Wanted: the large gear that drives the hollow input of a robot's base reducer, with cables passing up through the middle.
- Input shaft: 90 mm across, to m6, with a 96 mm shoulder as the datum. Its key is 25 wide and 19 long, starts 1 mm above the shoulder and stands 2.6 proud.
- Pinion: module 2, 29 teeth, 20 degree pressure angle, 144 mm away. Its teeth reach from 2 mm below the shoulder to 18 above.
- Room: 244 mm across, with a ceiling 20 mm above the shoulder. The ceiling has a 115 mm hole, where a bearing sits on the shaft from 22 mm up.
- Peak torque 165 N m either way, at about 1,020 rpm, in grease.
- The shop can hob and harden teeth but not grind them. Bores can be ground.
- 1,500 a year.

At 144 mm centres the 29-tooth pinion calls for 2 × 144/2 − 29 = 115 teeth. The gear is then 234 mm over its teeth, 5 mm clear of the room all round.

Peak tooth force is 165/0.115 = 1.43 kN. With a 16 mm face that bends the teeth at about 100 MPa, modest for case-hardened 16MnCr5. The face lies 2 mm inside the pinion's at each end. The blank is turned, hobbed, hardened and then ground in the bore. The teeth are cut 0.08 mm thin, since they can't be ground after hardening.

The bore is 0.05 mm under 90 and the m6 shaft about 0.02 over, for a shrink fit of about 0.07 mm against the shoulder. A 110 mm hub makes the gear 21 mm long, so it covers the whole key, passes through the 115 mm hole and ends 1 mm short of the bearing. The key alone would carry the torque at 74 MPa.

CAD program (CadQuery, mm):

```python
"""J1 centre gear."""

import math
import cadquery as cq


def polar(r, angle, centre=(0, 0)):
    return centre[0] + r * math.cos(math.radians(angle)), centre[1] + r * math.sin(math.radians(angle))


LEAD = 0.5
KEYS = {90: (25, 2.9)}  # DIN 6885-3, the low form for tubes and thin hubs: width, depth in the hub
module, teeth, face, bore, hub, length, tight = 2, 115, 16, 90, 110, 21, 0.05
BACKLASH = 0.08


def half_tooth(module, teeth, r, play=BACKLASH):
    """Half the angle of a 20 degree involute tooth at radius r."""
    pitch_r, pressure = module * teeth / 2, math.radians(20)
    here = math.acos(min(pitch_r * math.cos(pressure) / r, 1))
    return math.degrees((math.pi * module / 2 - play) / (2 * pitch_r) + math.tan(pressure) - pressure - math.tan(here) + here)


radii = [module * (teeth / 2 + k) for k in (-1.25, -0.6, 0.2, 1)]
flank = [(r, half_tooth(module, teeth, r)) for r in radii]
step = 360 / teeth

outline = cq.Workplane("XY").moveTo(*polar(radii[0], -flank[0][1]))
for k in range(teeth):
    up, down = ([polar(r, k * step + side * a) for r, a in flank] for side in (-1, 1))
    outline = (
        outline.lineTo(*up[1])
        .threePointArc(up[2], up[3])
        .lineTo(*down[3])
        .threePointArc(down[2], down[1])
        .lineTo(*down[0])
        .lineTo(*polar(radii[0], (k + 1) * step - flank[0][1]))
    )
piece = outline.close().extrude(face)

boss = cq.Workplane("XY").circle(hub / 2).extrude(length).faces(">Z").edges().chamfer(LEAD)

# The ground part of the bore, with a lead-in at each end.
r = (bore - tight) / 2
seat = (
    cq.Workplane("XZ")
    .polyline([(0, 0), (r + LEAD, 0), (r, LEAD), (r, length - LEAD), (r + LEAD, length), (0, length)])
    .close()
    .revolve(360, (0, 0, 0), (0, 1, 0))
)

width, depth = KEYS[bore]
keyway = cq.Workplane("XY").box(bore / 2 + depth, width, length, centered=(False, True, False))

result = piece.union(boss).cut(seat).cut(keyway)
```
